The thrust bearing of a small screw actuator sits at the bottom of an aluminium housing. Something has to hold it there against the screw's pull, and still let it be changed.

From the bearing's outer face:
- The housing is threaded M16 x 1 inside and ends 5 mm away.
- The bearing is a 696, 15 mm outside. Only its outer ring may be touched.
- A thin M6 nut, 10 mm across flats and 3 mm high, turns with the inner ring against that face. The screw runs on through the middle.
- The pull is up to 100 N.
- It is reached only from the open end, along the screw.
- Needed: four a year.

A threaded ring fills the 5 mm of housing and can be backed out again. I turn it from free-cutting brass, which takes a clean fine thread and won't gall in aluminium.

The first 1.5 mm is a plain nose of 14.7 mm, which passes inside the housing's thread. It reaches the bearing even if that thread isn't full at the bottom. The remaining 3.5 mm carries M16 x 1.

The 12.5 mm bore clears the turning nut, which measures 11.5 mm over its corners, and leaves a ring of contact near the bearing's edge, on the outer ring. With its edge broken by 0.2 mm that ring is about 38 mm², so 100 N presses with 2.6 MPa.

A screwdriver can't get past the screw in the middle. So I mill a slot 2 mm wide and 1 mm deep across the outer face, for a tube spanner with two teeth.

The model, in CadQuery:

```python
"""Bearing keeper."""

import cadquery as cq

THRUST_D = 15
KEEPER_D, KEEPER_L, KEEPER_NOSE, KEEPER_SLOT = 16, 5, 1.5, (2, 1)  # ring M16 x 1, slotted for a tube spanner
KEEPER_BORE = 12.5
KEEPER_EDGE = 0.2

nose_r = (THRUST_D - 0.3) / 2
keeper_r = KEEPER_D / 2

keeper = (
    cq.Workplane("XZ")
    .polyline([
        (KEEPER_BORE / 2, 0),
        (nose_r - KEEPER_EDGE, 0),
        (nose_r, KEEPER_EDGE),
        (nose_r, KEEPER_NOSE),
        (keeper_r, KEEPER_NOSE),
        (keeper_r, KEEPER_L - KEEPER_EDGE),
        (keeper_r - KEEPER_EDGE, KEEPER_L),
        (KEEPER_BORE / 2, KEEPER_L),
    ])
    .close()
    .revolve(360, (0, 0), (0, 1))
)

slot = (
    cq.Workplane("XY", origin=(0, 0, KEEPER_L - KEEPER_SLOT[1]))
    .rect(2 * KEEPER_D, KEEPER_SLOT[0])
    .extrude(KEEPER_SLOT[1])
)

result = keeper.cut(slot)
```
